This body holds a bicycle chain while an M5 x 0.8 screw with a 2.8 mm pin drives out a rivet at 2.5 kN; the chain has 7.75 mm rollers, 3.6 mm rivets, 2.2 to 2.4 mm between inner plates and 5.2 to 7.3 mm overall width, and a stiff link must also be eased at 1 kN. From the screw's axis and the body's rear end, a 4 mm lever hinges on a 2 x 8 mm spring pin 22.7 mm forward, 20.25 mm sideways and 3.4 mm up, swinging square to the pin, in a plane parallel to the screw. Handle plates stand 5.5 mm from the axis on one side and 23.4 mm on the lever's side. A 3 mm urethane plug behind an M4 x 3 set screw must drag on the thread. It works outdoors; 100,000 a year.

Slot, ribs and hinge arm in one small steel piece suit metal injection moulding at 100,000 a year. Only the threads and the hinge hole are cut afterwards.

The chain slot lies between a 10 mm threaded boss and an anvil at 24.4 mm. A 1.2 mm rib at 21.3 mm locates the chain: the narrowest can just reach the anvil, and the widest still fits. A 2.1 mm rib at 15.2 mm backs a stiff link. Both are notched at 3.9 mm radius for the roller, and a 4.2 mm groove in the anvil passes the rivet.

The spine behind the slot is 3.75 x 11 mm. Rivet force 6.1 mm off its centre gives about 650 MPa, so the 42CrMo4 is hardened, then nickel plated. The slot's floor meets the anvil and both ribs in five corners. The first rib's two lie on the bare spine, at that full stress, while the anvil's takes the bending of the anvil itself: hardened steel can crack from there if they are sharp, so all five have a 0.3 mm radius.

The arm ends at 23 mm, just inside the plate. A pocket thins its walls for moulding, and a 4.2 mm slot guides the lever. The plug and its screw enter from the boss's back.

The model, in FreeCAD:

```python
"""Breaker body."""

import FreeCAD as App
import Part
from FreeCAD import Vector
from math import radians, sin, tan

SCREW_D = 4
SCREW_PITCH = 0.7
CHAMFER = 0.3  # ends and thread mouths
THREAD_D = 5
BODY_L, BODY_H, BODY_DRAFT, BODY_ROUND, CORNER_R = 28.5, 11, 1, 0.4, 1.2
NOSE, FLOOR, BACK = -4.75, 4.25, 8
BOSS_L, BOSS_ROUND = 10, 4.5
RIBS = {15.2: 2.1, 21.3: 1.2}  # place: thickness at the root; the first backs a stiff link, the second only locates the chain
RIB_TIP, RIB_NOSE = 0.7, 0.4  # past the axis; radius x the thickness
ROLLER_R = 3.9  # takes a 7.75 mm roller
ANVIL_AT, ANVIL_ROUND, FLOOR_ROUND = 24.4, 0.9, 0.3  # 8-speed plates pass the second rib, and 12-speed ones still reach the anvil
EXIT_R, EXIT_FLARE = 2.1, 17  # passes a 3.6 mm rivet
ARM_W, ARM_TIP, ARM_KNEE, ARM_RISE, KNEE_R = 9, 23, 7, 9, 10
HINGE_X, HINGE_Y, HINGE_Z, HINGE_D, HINGE_SINK = 22.7, 20.25, 3.4, 2, 3.4
ARM_TOP = BODY_H / 2 + (HINGE_Y - ARM_KNEE) * tan(radians(ARM_RISE))  # at the hinge
SLOT_W, SLOT_ROOM = 4.2, 3.3  # room round the hinge pin for the lever's tail
POCKET_W, POCKET_L, POCKET_Y, POCKET_DEPTH = 3.8, 7.5, 10.7, 8  # cores the arm from below
DRAG_X = BOSS_L / 2
DRAG_TAP = 4.5


def prism(points, along):
    """A polygon extruded along a vector."""
    return Part.Face(Part.makePolygon(points + points[:1])).extrude(along)


def drafted(corners, height):
    """A prism that narrows upwards from z = 0, given its square corners (x, y, radius) counterclockwise."""
    wires = []
    for z in (0, height):
        inset = z * tan(radians(BODY_DRAFT))
        points = [Vector(x, y, z) for x, y, radius in corners]
        bends = []
        for i, corner in enumerate(points):
            radius = corners[i][2]
            back = (points[i - 1] - corner).normalize()
            ahead = (points[(i + 1) % len(points)] - corner).normalize()
            turn = 1 if ahead.cross(back).z > 0 else -1  # -1 at inside corners
            if radius:
                centre = corner + (back + ahead) * radius
                r = radius - turn * inset
                bends.append([centre - ahead * r, centre - (back + ahead).normalize() * r, centre - back * r])
            else:
                bends.append([corner + (back + ahead) * (turn * inset)])
        edges = []
        for i, bend in enumerate(bends):
            edges.append(Part.LineSegment(bends[i - 1][-1], bend[0]).toShape())
            if len(bend) == 3:
                edges.append(Part.Arc(*bend).toShape())
        wires.append(Part.Wire(edges))
    return Part.makeLoft(wires, True, True)


def edges_at(part, places):
    """The edges of a part that are centred on the given places."""
    return [e for e in part.Edges if any((e.CenterOfMass - place).Length < 0.01 for place in places)]


def nose_edges(part):
    """The edges of a part that run along x at the nose."""
    return [
        e for e in part.Edges
        if abs(e.CenterOfMass.y - NOSE) < 0.01 and abs(e.tangentAt(e.FirstParameter).x) > 0.999
    ]


def sharp_edges(part):
    """The edges of a part where its faces meet squarely, inside corners left out."""
    solid = part.Solids[0]

    def outside(edge):
        middle = edge.valueAt(edge.getParameterByLength(edge.Length / 2))
        a, b = (face.normalAt(*face.Surface.parameter(middle)) for face in solid.ancestorsOfType(edge, Part.Face))
        return a.dot(b) < 0.5 and not solid.isInside(middle + (a - b) * 0.05, 1e-6, False)

    return [edge for edge in solid.Edges if outside(edge)]


machined = True

half, lean = BODY_H / 2, BODY_H * tan(radians(BODY_DRAFT))
arm_x, arm_end = BODY_L - ARM_W, ARM_TIP + 1
arm_up = (arm_end - ARM_KNEE) * tan(radians(ARM_RISE))

# Block and rising arm, drafted up and down from the screw's axis
plan = drafted(
    [
        (-1, -BODY_H, 0),
        (BODY_L, -BODY_H, 0),
        (BODY_L, ARM_TIP, CORNER_R),
        (arm_x, ARM_TIP, CORNER_R),
        (arm_x, BACK, CORNER_R),
        (-1, BACK, 0),
    ],
    BODY_H,
)
plan = plan.fuse(plan.mirror(Vector(0, 0, 0), Vector(0, 0, 1)))
side = prism(
    [
        Vector(0, NOSE, -half),
        Vector(0, ARM_KNEE, -half),
        Vector(0, arm_end, arm_up - half),
        Vector(0, arm_end, arm_up + half),
        Vector(0, ARM_KNEE, half),
        Vector(0, NOSE, half),
    ],
    Vector(BODY_L + 1, 0, 0),
)
knees = [Vector((BODY_L + 1) / 2, ARM_KNEE, z) for z in (-half, half)]
side = side.makeFillet(KNEE_R, edges_at(side, knees))
body = plan.common(side)

# Chain slot between boss and anvil; each rib is notched to two horns, which enter the chain on both sides of a roller
outline = [(BOSS_L - lean, FLOOR - BODY_H), (BOSS_L, FLOOR)]
for x, thickness in RIBS.items():
    tip = thickness / 2 - (FLOOR + RIB_TIP) * tan(radians(BODY_DRAFT))
    outline += [(x - thickness / 2, FLOOR), (x - tip, -RIB_TIP), (x + tip, -RIB_TIP), (x + thickness / 2, FLOOR)]
outline += [(ANVIL_AT, FLOOR), (ANVIL_AT + lean, FLOOR - BODY_H)]
slot = prism([Vector(x, y, -BODY_H) for x, y in outline], Vector(0, 0, 2 * BODY_H))
floor = [Vector(x, y, 0) for x, y in outline if y == FLOOR]
slot = slot.makeFillet(CORNER_R, edges_at(slot, floor[:1]))
slot = slot.makeFillet(FLOOR_ROUND, edges_at(slot, floor[1:]))
for x, thickness in RIBS.items():
    tips = [Vector(px, py, 0) for px, py in outline if py == -RIB_TIP and abs(px - x) < thickness]
    slot = slot.makeFillet(RIB_NOSE * thickness, edges_at(slot, tips))
roller_x = BOSS_L + CORNER_R
top, bottom = Vector(roller_x, 0, ROLLER_R), Vector(roller_x, 0, -ROLLER_R)
roller = Part.Wire([
    Part.Arc(top, Vector(roller_x, ROLLER_R, 0), bottom).toShape(),
    Part.LineSegment(bottom, bottom - Vector(0, 2 * RIB_TIP, 0)).toShape(),
    Part.LineSegment(bottom - Vector(0, 2 * RIB_TIP, 0), top - Vector(0, 2 * RIB_TIP, 0)).toShape(),
    Part.LineSegment(top - Vector(0, 2 * RIB_TIP, 0), top).toShape(),
])
roller = Part.Face(roller).extrude(Vector(ANVIL_AT - BOSS_L - 2 * CORNER_R, 0, 0))
body = body.cut(slot).cut(roller)

# The anvil's flared exit groove
apex = EXIT_R / sin(radians(EXIT_FLARE))
mouth = (apex + half) * tan(radians(EXIT_FLARE))
vee = prism(
    [Vector(ANVIL_AT - 1, apex, 0), Vector(ANVIL_AT - 1, -half, mouth), Vector(ANVIL_AT - 1, -half, -mouth)],
    Vector(BODY_L, 0, 0),
)
vee = vee.makeFillet(EXIT_R, edges_at(vee, [Vector(ANVIL_AT - 1 + BODY_L / 2, apex, 0)]))
body = body.cut(vee)

# The lever's slot between two lugs
lever = Part.makeBox(
    ARM_W, ARM_W, SLOT_W,
    Vector(HINGE_X + SLOT_ROOM - ARM_W, HINGE_Y - SLOT_ROOM, HINGE_Z - SLOT_W / 2),
)
body = body.cut(lever)

# Rounded noses and edges
body = body.makeFillet(BOSS_ROUND, [e for e in nose_edges(body) if e.CenterOfMass.x < BOSS_L])
body = body.makeFillet(ANVIL_ROUND, [e for e in nose_edges(body) if e.CenterOfMass.x > ANVIL_AT])
body = body.makeFillet(BODY_ROUND, sharp_edges(body))

# Core pocket, the moulded spot for the hinge hole, then that hole and the two threads
pocket = drafted(
    [(x * POCKET_W / 2, y * POCKET_L / 2, CORNER_R) for x, y in ((-1, -1), (1, -1), (1, 1), (-1, 1))],
    POCKET_DEPTH,
).translated(Vector(BODY_L - ARM_W / 2, POCKET_Y, -half))
spot = Part.makeCone(0, HINGE_SINK, HINGE_SINK, Vector(HINGE_X, HINGE_Y, ARM_TOP - HINGE_SINK / 2))
body = body.cut(pocket).cut(spot)
if machined:
    hinge = Part.makeCylinder(HINGE_D / 2, 2 * BODY_H, Vector(HINGE_X, HINGE_Y, -BODY_H))
    body = body.cut(hinge)
    along_x, along_y = Vector(1, 0, 0), Vector(0, 1, 0)
    drag_core = Part.makeCylinder((SCREW_D - SCREW_PITCH) / 2, BODY_H, Vector(DRAG_X, 0, 0), along_y)
    drag_tap = Part.makeCylinder(SCREW_D / 2, BODY_H, Vector(DRAG_X, BACK - DRAG_TAP, 0), along_y)
    body = body.cut(drag_core).cut(drag_tap)
    thread = Part.makeCylinder(THREAD_D / 2, BOSS_L + 1, Vector(0, 0, 0), along_x)
    thread_mouth = Part.makeCone(THREAD_D / 2 + CHAMFER, 0, THREAD_D / 2 + CHAMFER, Vector(0, 0, 0), along_x)
    body = body.cut(thread).cut(thread_mouth)

result = body
Part.show(result)
```
